Three upright gearboxes in a cleaning robot each need a flat half that carries the motor and one end of every shaft. Positions run from the output axis toward the motor; heights from the plate's inner face.

- Output gear: acetal journal, 11.1 mm across, passes through. The gear's collar, 12.8 mm across, bears on the inner face round the hole and pushes outward with up to 5 N.
- Second gear at 20.4 mm, its lower face at 4 mm; first gear at 37.2 mm, 27.2 mm across, from 0.5 to 3.5 mm. Each turns on a fixed steel pin, 2 × 14 mm.
- Motor at 53.7 mm: face boss 6.4 mm across, two M3 threads 8.5 mm to either side, 3.7 mm deep; 43 g.
- The deep half of the case closes on it. Its 2.2 mm screws stand at 28.8 mm, 16.5 mm to either side, and at 64 mm; their seats end 5 mm above the plate.
- Peak output 0.48 N m. Warm motor, grease.
- 150,000 a year.

The gears mesh well only if their distances hold under load and beside a warm motor. Nylon with 30% glass is stiff enough for that, and moulding puts every seat in one tool.

The plate is 2 mm thick, so an M3 × 5 screw gets 3 mm of the motor's thread. Its outline wraps the gears and the motor, 88 mm long. Both pins sit in blind holes of 1.98 mm and can't leave once the case is shut.

The second gear has to run above the first. Its pin stands in a post 3.8 mm high and 4.8 mm across, which also gives depth to grip the pin. The post clears the first gear's teeth by nearly 0.8 mm. The first gear runs on a ring only 0.3 mm high. Three posts of 5 mm meet the case's screw seats and hold pilot holes.

The output hole is 11.2 mm, a plain bearing for the journal. Its lead-in opens to 11.8 mm, which leaves the collar a ring 0.5 mm wide to push on.

The model, in build123d:

```python
"""Motor plate."""

import math
from build123d import *

WALL = 2
DRAFT = 1
STEEP = 0.6
SCREWS = {"switch": (1.9, 1.5, 2), "small": (2.2, 1.7, 2.5), "module": (2.6, 2, 2.9), "shell": (2.9, 2.2, 3.3)}  # thread, pilot hole, clearance hole
SMALL_PILOT, SMALL_CLEAR = SCREWS["small"][1:]
PILOT, CLEAR = SCREWS["module"][1:]
BOSS, LEAD, LAND = 5.2, 0.3, 2.6
FINE = 0.6
COARSE = 0.8
PINION_T = 11
FIRST_T = 44
FIRST_PINION_T = 12
SECOND_T = 44
SECOND_PINION_T = 11
OUTPUT_T = 40
SECOND_U = COARSE * (SECOND_PINION_T + OUTPUT_T) / 2
FIRST_U = SECOND_U + FINE * (FIRST_PINION_T + SECOND_T) / 2
MOTOR_U = FIRST_U + FINE * (PINION_T + FIRST_T) / 2
PIN_SEAT = 1.98
CASE_SCREWS = [(28.8, 16.5), (28.8, -16.5), (64, 0)]
CASE_OUTLINE = [(0, 0, 19.3), (28.8, -16.5, 4.2), (MOTOR_U, 0, 14.7), (28.8, 16.5, 4.2)]
MOTOR_SCREW_V = 8.5
CAM_D = 11


def sin(angle):
    return math.sin(math.radians(angle))


def cos(angle):
    return math.cos(math.radians(angle))


def outline(points, r=0):
    """A polygon with corners rounded to r; a third number rounds that one corner."""
    corners = [p[:2] for p in points]
    area = sum(a[0] * b[1] - a[1] * b[0] for a, b in zip(corners, corners[1:] + corners[:1]))
    with BuildSketch() as sketch:
        Polygon(*(corners if area > 0 else corners[::-1]), align=None)
        if r:
            fillet(sketch.vertices(), r)
        for x, y, *corner in points:
            if corner:
                fillet(sketch.vertices().sort_by_distance((x, y, 0))[0], corner[0])
    return sketch.sketch


def facing_up(sketch):
    return Sketch([face if face.normal_at().Z > 0 else -face for face in sketch.faces()])


def hull(circles, less=0):
    """The taut outline round circles (x, y, radius), listed anticlockwise."""
    pairs = list(zip(circles, circles[1:] + circles[:1]))
    normals = [math.degrees(math.atan2(b[1] - a[1], b[0] - a[0]) - math.acos((a[2] - b[2]) / math.dist(a[:2], b[:2]))) for a, b in pairs]
    on = lambda c, turn: (c[0] + (c[2] - less) * cos(turn), c[1] + (c[2] - less) * sin(turn))
    with BuildSketch() as sketch:
        with BuildLine():
            for k, (a, b) in enumerate(pairs):
                before, after = normals[k - 1], normals[k]
                ThreePointArc(on(a, before), on(a, before + (after - before) % 360 / 2), on(a, after))
                Line(on(a, after), on(b, after))
        make_face()
    return facing_up(sketch.sketch)


def pad(profile, z0, z1, draft=DRAFT, on=Plane.XY, mode=Mode.ADD):
    """Extrudes a sketch from z0 to z1; its walls lean in by the draft as they go."""
    solid = extrude(profile, abs(z1 - z0), dir=(0, 0, 1), taper=draft, mode=Mode.PRIVATE)
    solid = on.offset(z0).location * (solid if (solid.center().Z > 0) == (z1 > z0) else solid.mirror(Plane.XY))
    return solid if mode == Mode.PRIVATE else add(solid, mode=mode)


def turned(points, *places, on=Plane.XY, mode=Mode.ADD):
    """Revolves a section of (radius, z) about the upright through each place."""
    solid = revolve(Plane.XZ * outline(points), Axis.Z, mode=Mode.PRIVATE)
    copies = [on.location * Pos(*p) * solid for p in places or [(0, 0)]]
    if mode != Mode.PRIVATE:
        add(copies, mode=mode)
    return copies


def boss(places, z0, z1, d=BOSS, draft=STEEP, on=Plane.XY, mode=Mode.ADD):
    """Round posts from z0 to their tip of diameter d at z1."""
    return turned([(0, z0), (d / 2 + abs(z1 - z0) * math.tan(math.radians(draft)), z0), (d / 2, z1), (0, z1)], *places, on=on, mode=mode)


def hole(places, z0, z1, d, lead=0, draft=None, on=Plane.XY, mode=Mode.SUBTRACT, land=LAND):
    """Holes that open at z0, with a lead-in, and end at z1 with diameter d; unless a draft is given, they narrow to a straight land."""
    way, depth = math.copysign(1, z1 - z0), abs(z1 - z0)
    land = land if draft is None and depth > land + lead + 0.1 else 0
    mouth = d / 2 + (depth - land - lead) * math.tan(math.radians(STEEP if land else draft or 0))
    rim = [(mouth + lead, z0), (mouth, z0 + way * lead)] if lead else [(mouth, z0)]
    return turned([(0, z0), *rim, *([(d / 2, z1 - way * land)] if land else []), (d / 2, z1), (0, z1)], *places, on=on, mode=mode)


def pilot(places, z0, z1, d=PILOT, on=Plane.XY):
    hole(places, z0, z1, d, LEAD, on=on)


AXIS = [(0, 0)]


def motor_screws(u, turn=0):
    return [(u - way * MOTOR_SCREW_V * sin(turn), way * MOTOR_SCREW_V * cos(turn)) for way in (1, -1)]


def motor_seat(u, turn=0):
    hole([(u, 0)], -WALL, 0, 6.5)
    hole(motor_screws(u, turn), -WALL, 0, 3.2)


def motor_plate(circles):
    """The flat half of a gear case, which carries the motor."""
    with BuildPart() as plate:
        pad(hull(circles), 0, -WALL, 0)
        boss([(FIRST_U, 0)], 0, 0.3, 5, 0)
        boss([(SECOND_U, 0)], 0, 3.8, 4.8)
        boss(CASE_SCREWS, 0, 5, 4.2)
        hole([(FIRST_U, 0)], 0.3, -1.2, PIN_SEAT, lead=0.2)
        hole([(SECOND_U, 0)], 3.8, -0.3, PIN_SEAT, lead=0.2)
        pilot(CASE_SCREWS, 5, -0.9, SMALL_PILOT)
        motor_seat(MOTOR_U)
    return plate.part


with BuildPart() as plate:
    add(motor_plate(CASE_OUTLINE))
    hole(AXIS, 0, -WALL, CAM_D + 0.2, lead=0.3)

result = plate.part
```
